This is the grip of a hand tow bar for light aircraft, held with one hand on each side of a 19 mm steel tube that meets it at mid-length and square to it. The hands pull or push with up to 1,000 N together, and steer with 100 N along the grip. The end of the 19 mm tube can be shaped to suit it, and soft caps can cover its ends. It is carried in a baggage bay and used in rain, and 3,000 are made a year.

Each hand needs its own width beside the middle tube. A length of 192 mm leaves 86 mm on each side. The grip uses the same 19 mm tube with a 1.5 mm wall as the member it joins, so the shop stocks one size for both, and it is comfortable to close a hand around.

With 500 N at the middle of each side, 43 mm out from the joint, the bending stress is 500 × 43 / 335 mm³ = 64 MPa, low for S355.

There are no holes or bends. It is sawn square and tumbled, so that its ends don't cut the caps, then welded at its middle and powder coated.

The model, in FreeCAD:

```python
"""Crossbar."""

import FreeCAD as App
import Part
from FreeCAD import Vector

WALL = 1.5  # of the crossbar and of the tube it joins
SHAFT_D = 19
CROSSBAR_L = 192

outer = Part.makeCylinder(SHAFT_D / 2, CROSSBAR_L / 2)
bore = Part.makeCylinder(SHAFT_D / 2 - WALL, CROSSBAR_L / 2)
half = outer.cut(bore)
crossbar = half.fuse(half.mirror(Vector(0, 0, 0), Vector(0, 0, 1)))

result = crossbar
Part.show(result)
```
